- Needed: 3,000 a year of the part that holds a small motor in a laboratory shaker and lets its belt be tensioned.
- Datum in mm: the motor's axis and front face, z up along the shaft, y to the rear.
- Motor: 42 mm across, 0.2 kg, hanging below z = 0. It has a spigot 16 across and 1.5 high, and four M3 threads on a 16 mm radius at 45° to the axes.
- Support: two cast posts with flat 13 mm tops at z = 0 and M4 threads, at (±30, 0).
- The belt pulls the shaft forward. The motor must be able to move 6 mm to the rear from this position.
- Above, a 16 mm pulley hub turns from z = 5 upwards.
- A disc 60 mm across turns about (61, 45), between z = 0.7 and 1.3.
- Motor torque is 0.127 N m, a net belt pull of 6.4 N at 20 mm radius.
- Indoors under a cover, -10 to 40 °C.

The motor's face and the post tops lie in one plane, so a flat plate joins them without a bend. It is laser-cut from 1.9 mm DC01 and zinc plated.

A 16.3 mm hole centres the motor on its spigot. The spigot is 1.5 mm high, so it stays within the plate's thickness and clear of the pulley hub. Four 3.4 mm holes take the motor's screws.

Belt tension is set at the posts. Two slots, 11.5 x 4.5 mm, lie 3 mm forward of the motor's axis, so nearly all their travel lets the motor go back.

The plate measures 78 x 44 mm, and its corners are rounded to 16 mm. With the motor 6 mm back, a square corner would come within 27.8 mm of the disc's centre and hit the disc, whose radius is 30 mm. The rounded corner passes it with about 4 mm to spare.

The model, in FreeCAD:

```python
"""Motor plate."""

import math
import FreeCAD as App
import Part
from FreeCAD import Vector

TAKE_UP = 6
MOTOR_SPIGOT_D = 16
MOTOR_SCREW_R = 16
PILLAR_X = 30
PLATE = (78, 44, 16)
PLATE_T = 1.9


def both(x, *ys):
    return [(side * x, y) for y in ys for side in (-1, 1)]


def polar(r, angle):
    return r * math.cos(math.radians(angle)), r * math.sin(math.radians(angle))


def slot(x, y, length, width):
    r = width / 2
    h = length / 2 - r
    a = Vector(x + r, y - h, 0)
    b = Vector(x + r, y + h, 0)
    c = Vector(x - r, y + h, 0)
    d = Vector(x - r, y - h, 0)
    wire = Part.Wire([
        Part.LineSegment(a, b).toShape(),
        Part.Arc(b, Vector(x, y + h + r, 0), c).toShape(),
        Part.LineSegment(c, d).toShape(),
        Part.Arc(d, Vector(x, y - h - r, 0), a).toShape(),
    ])
    return Part.Face(wire).extrude(Vector(0, 0, PLATE_T))


MOTOR_SCREWS = [polar(MOTOR_SCREW_R, 45 + 90 * i) for i in range(4)]

length, width, corner_r = PLATE
plate = Part.makeBox(length, width, PLATE_T, Vector(-length / 2, -width / 2, 0))
plate = plate.makeFillet(corner_r, [e for e in plate.Edges if e.BoundBox.ZLength > PLATE_T / 2])

holes = [Part.makeCylinder(MOTOR_SPIGOT_D / 2 + 0.15, PLATE_T)]
for x, y in MOTOR_SCREWS:
    holes.append(Part.makeCylinder(1.7, PLATE_T, Vector(x, y, 0)))
for x, y in both(PILLAR_X, -TAKE_UP / 2):  # the motor slides back to tension the belt
    holes.append(slot(x, y, TAKE_UP + 5.5, 4.5))

result = plate.cut(holes)
Part.show(result)
```
